Floor pan of a bench-top laboratory instrument, 1,500 a year. Datum: bench level, middle of the front face; x right, y back, z up, in mm.
- Outline 325 × 418, with a front bay 125 wide and 30 deep for hoses.
- A steel chassis floor lies on it at z = 16, held by 2.9 tapping screws at (−110, 45), (135, 100), (−147, 205), (−25, 392), (135, 392). Its flat part ends at x = ±155, where the side walls bend up; but the left wall begins only at y = 194, and from y = 30 to 188 the floor runs out over the pan's left edge to a lip at x = −166.5.
- Load: 290 N.
- The module below has bumps 13 wide, 1.5 high at (±134, 30) and (±134, 404).
- Leak pan: x 10–122, y 33–80; ears at z = 11.7, 2.2 screws at (25, 85), (107, 85); 8 mm outlet forwards at x = 30, z = 7.6.
- A 1.6 mm waste tube passes the bay's wall at x = 50, z = 8.
- Sunk field for the type label on the front: x 98–148, z 3.5–13.5.
- Sensor board at z = 8.5, 2.9 screws at (−90, 152), (−60, 152).
- Push button 20 × 7 at x = −139, z = 8, travel 3; its 3 thick rod runs to y = 300.
- Air enters left and leaves right behind y = 225, unmixed.
- Flame class V0.

The pan needs dozens of supports at exact places, so it is one moulding, open upwards, in PC-ABS V0 with 2.5 walls. The chassis floor is thin sheet. Fifteen posts therefore carry it at z = 16, five of them taking its screws, and thin ribs and rails stand under its edges, beside the side walls.

Four ring feet, 18 across, have 14 mm pockets that drop over the bumps below. At 73 N each, on about 90 mm² of ring, they see 0.8 MPa.

Walls at y = 220 and x = −8 part the fresh air from the exhaust. Each side has 22 vents, 3.6 wide. Those on the right are all full height, but on the left only eight are, so the intake is the tighter side.

Slotted walls guide the button's rod, and the first of them stops the button after its 3 mm. Posts for pan and board end at their own heights. Notches in the front wall pass the button, the pan's outlet and the waste tube.

The part in CadQuery (millimetres):

```python
"""Base."""

import math
import cadquery as cq

BAND_W = 325
DEPTH = 418
BAND = BAND_W / 2
WALL, DRAFT, RIB_DRAFT = 2.5, 1, 0.6
COVE, SHUT_DRAFT = WALL / 2, 3  # the radius of the inside corners, and the lean of edges at which a mould's halves shut on each other
FOOT_H = 1
PANEL_Z0 = 16
BASE_FLOOR = FOOT_H + WALL
RECESS_W, RECESS_APEX, RECESS_R = 125, 50, 70
LABEL_X = (98, 148)
LABEL_Z = (3.5, 13.5)
FIELD_Y = 0.6
VENT_Y, VENT_PITCH, VENT_W, VENT_TOP = 323, 7.8, 3.6, 14.5
VENTS = [(VENT_Y + k * VENT_PITCH, 4 if -7 <= k <= 0 else 11) for k in range(-12, 10)]  # y of each pair, and the sill of the left one
PLENUM_X, PLENUM_Y, EXHAUST_SILL = -8, 220, 4  # walls in the base part the fresh air, on the left, from the exhaust, which has vents on the right
BUMPS = [(x, y) for x in (-134, 134) for y in (30, 404)]
BASE_SCREWS = [(-110, 45), (135, 100), (-147, 205), (-25, 392), (135, 392)]
BASE_POSTS = [(80, 9), (-20, 60), (77, 105), (77, 180), (-110, 180), (0, 180), (135, 240), (-100, 300), (0, 300), (-110, 392)]
SIDE_RIBS_Y, REAR_RIBS_X, RIB = (30, 110, 197, 272.3, 334.7, 404), (-134, -60, 60, 134), 1.5  # under the chassis walls
BUTTON_X, BUTTON_W, BUTTON_Z, BUTTON_TRAVEL, ROD_T = -139, 20, (4.5, 11.5), 3, 3
ROD_GUIDES_Y = (100, PLENUM_Y)
ROD_Z = (6, 15.5)
BUTTON_BACK = 8
SHEET = 1.2
WALL_X = 157.5
PILOT_29 = 2.4
PILOT_22 = 1.8
CODE_BOARD_Z = 8.5
CODE_SCREWS = [(-90, 152), (-60, 152)]
PAN_Y = (33, 80)
PAN_TOP = 13.5
PAN_SCREWS = [(25, 85), (107, 85)]
OUTLET_AT = (30, 7.6)
OUTLET_D = 8
OUTLET_END = 14
CORNER_R = 2


def block(x, y, z, draft=0):
    """A block from z[0] to z[1]; with draft it narrows on the way."""
    return (
        cq.Workplane("XY", origin=(sum(x) / 2, sum(y) / 2, z[0]))
        .rect(abs(x[1] - x[0]), abs(y[1] - y[0]))
        .extrude(z[1] - z[0], taper=draft)
    )


def rounds(centres, d, z, draft=0):
    return cq.Workplane("XY", origin=(0, 0, z[0])).pushPoints(centres).circle(d / 2).extrude(z[1] - z[0], taper=draft)


def about(middle, size):
    return middle - size / 2, middle + size / 2


def base_plan(inset, z):
    """The outline of the base at height z, moved inwards by inset."""
    half = RECESS_W / 2
    apex = RECESS_APEX + inset * math.hypot(half, RECESS_APEX) / half
    foot = (apex - inset) * half / RECESS_APEX
    x, front, rear = BAND - inset, inset, DEPTH - inset
    points = [(-x, front), (-foot, front), (0, apex), (foot, front), (x, front), (x, rear), (-x, rear)]
    wire = cq.Wire.makePolygon([cq.Vector(u, v, z) for u, v in points], close=True)
    wire = wire.fillet2D(RECESS_R + inset, [v for v in wire.Vertices() if abs(v.X) < 1])
    if inset < CORNER_R:
        wire = wire.fillet2D(CORNER_R - inset, [v for v in wire.Vertices() if abs(v.X) > x - 0.1])
    return wire


def tray(inset, z0, z1):
    """The plan from z0 down to z1, narrowing by the draft."""
    lean = (z0 - z1) * math.tan(math.radians(DRAFT))
    return cq.Workplane(obj=cq.Solid.makeLoft([base_plan(inset, z0), base_plan(inset + lean, z1)], True))


def vents(x, rows, sill):
    return (
        cq.Workplane("XY", origin=(0, 0, sill))
        .pushPoints([(x, y) for y in rows])
        .rect(5, VENT_W)
        .extrude(VENT_TOP - sill)
    )


def is_cove(edge):
    """The floor's edges and the upright corners, without the smooth joints beside the recess's arc."""
    c = edge.Center()
    return c.z < BASE_FLOOR + 0.01 or (c.z < PANEL_Z0 - 0.01 and abs(c.x) > 55)


pocket = tray(WALL, PANEL_Z0, BASE_FLOOR).edges().filter(is_cove).fillet(COVE)
base = tray(0, PANEL_Z0, FOOT_H).cut(pocket)
base = base.cut(block(LABEL_X, (-1, FIELD_Y), LABEL_Z))
base = base.union(rounds(BUMPS, 18, (FOOT_H, 0), 10))  # ring feet take the bumps of the module below
base = base.cut(rounds(BUMPS, 14, (0, FOOT_H + 0.6), 10))
base = base.union(rounds(BASE_SCREWS + BASE_POSTS, 6.5, (BASE_FLOOR, PANEL_Z0), DRAFT))
base = base.cut(rounds(BASE_SCREWS + BASE_POSTS, PILOT_29, (PANEL_Z0, BASE_FLOOR + 1), RIB_DRAFT))
base = base.union(rounds(PAN_SCREWS, 5, (BASE_FLOOR, PAN_TOP - 1.8), DRAFT))
base = base.cut(rounds(PAN_SCREWS, PILOT_22, (PAN_TOP - 1.8, BASE_FLOOR + 1), RIB_DRAFT))

for s in (-1, 1):
    for y in SIDE_RIBS_Y:
        base = base.union(block((s * 142, s * (BAND - 1)), about(y, RIB), (BASE_FLOOR, PANEL_Z0), RIB_DRAFT))
    for span in ((10 if s > 0 else 186, VENTS[0][0] - 4), (VENTS[-1][0] + 3, DEPTH - 6)):  # rails under the chassis floor's edges, just inside its walls; open at the vents
        base = base.union(block(about(s * (WALL_X - 2.6 * SHEET), RIB + 0.2), span, (BASE_FLOOR, PANEL_Z0), RIB_DRAFT))
for x in REAR_RIBS_X:
    base = base.union(block(about(x, RIB), (DEPTH - 24, DEPTH - 1), (BASE_FLOOR, PANEL_Z0), RIB_DRAFT))
base = base.union(block((-BAND + 1, BAND - 1), (PLENUM_Y - 0.05, PLENUM_Y + 1.8), (BASE_FLOOR, PANEL_Z0), RIB_DRAFT))
base = base.union(block(about(PLENUM_X, RIB), (PLENUM_Y + 1, DEPTH - 1), (BASE_FLOOR, PANEL_Z0), RIB_DRAFT))
base = base.union(rounds(CODE_SCREWS, 6.5, (BASE_FLOOR, CODE_BOARD_Z), DRAFT))
base = base.cut(rounds(CODE_SCREWS, PILOT_29, (CODE_BOARD_Z, BASE_FLOOR - 0.5), RIB_DRAFT))

for y, width in [(BUTTON_BACK + BUTTON_TRAVEL, BUTTON_W + 4), *((y, 10) for y in ROD_GUIDES_Y)]:  # the first guide stops the button
    base = base.union(block(about(BUTTON_X, width), (y - 0.05, y + 1.8), (BASE_FLOOR, ROD_Z[1]), RIB_DRAFT))
    base = base.cut(block(about(BUTTON_X, ROD_T + 0.9), about(y + 1, 4), (PANEL_Z0, ROD_Z[0] - 0.1), DRAFT))

base = base.cut(block(about(BUTTON_X, BUTTON_W + 1.8), (-1.5, 5), (PANEL_Z0, BUTTON_Z[0] - 0.2), SHUT_DRAFT))
base = base.cut(block(about(OUTLET_AT[0], OUTLET_D + 1.6), (OUTLET_END, PAN_Y[0] + 2), (PANEL_Z0, BASE_FLOOR), SHUT_DRAFT))  # leak outlet
base = base.cut(block((43, 57), (6, 22), (PANEL_Z0, 5), SHUT_DRAFT))  # way for the waste tube

for sill in (4, 11):
    base = base.cut(vents(-BAND + 1.5, [y for y, left_sill in VENTS if left_sill == sill], sill))
base = base.cut(vents(BAND - 1.5, [y for y, _ in VENTS], EXHAUST_SILL))

result = base
```
